Between a robot's mop disc and its fluffy chenille pad we need a backing layer that holds the pad in shape and lets water through. Both turn at 180 rpm, pressed on the floor with 4 N.

All sizes are about the disc's axis. The chenille below is a ring 125 mm across its loose fringe, with a 39 mm hole. A loop tape ring, 104 × 70 mm, goes on top and clings to the disc. The disc's round middle, 33.3 mm across, sticks down through the pad. Water arrives from above between radii of 24 and 34 mm.

The neighbouring mop turns the other way, 114 mm off; fringes may touch, backings may not. The pad is peeled off and machine-washed many times. 60,000 a year, before spares.

A flat ring of cloth does this, 2 mm thick. It is stiff enough to keep the pad round when peeled, and porous, so water soaks through to the chenille without holes.

The outside is 109 mm. That gives 2.5 mm beyond the loop tape for a seam, and leaves 5 mm between the two backings while the chenille fringes overlap, as long as both pads sit centred. The hole is 37 mm, which clears the disc's middle by 1.85 mm all round. That is still easy to fit with wet hands, and each pad can stray by only 1.85 mm, which keeps the backings at least 1.3 mm apart. A 39 mm hole like the chenille's would centre the pad too roughly: if both pads sat 2.85 mm off, they could close 5.7 mm, and the backings would meet with 0.7 mm of overlap. The chenille keeps its 39 mm hole, and its edge is sewn on 1 mm outside the cloth's.

Between the hole and the tape's inner edge the cloth stays bare, because that is where the water lands.

Both edges are plain circles, so a steel-rule die cuts the ring from sheet in one stroke. Tape and chenille are sewn on, since glue would block the water and suffer in the wash.

The model, in CadQuery:

```python
"""Mop cloth. z runs up the disc's axis from the floor; DISC_Z is the height of the disc's underside."""

import cadquery as cq

CLOTH_HOLE = 37  # centres the pad on the disc's middle; the chenille's hole is 39
DISC_Z = 9

cloth = (
    cq.Workplane("XY", origin=(0, 0, DISC_Z - 3.4))
    .circle(109 / 2)
    .circle(CLOTH_HOLE / 2)
    .extrude(2)
)

result = cloth
```
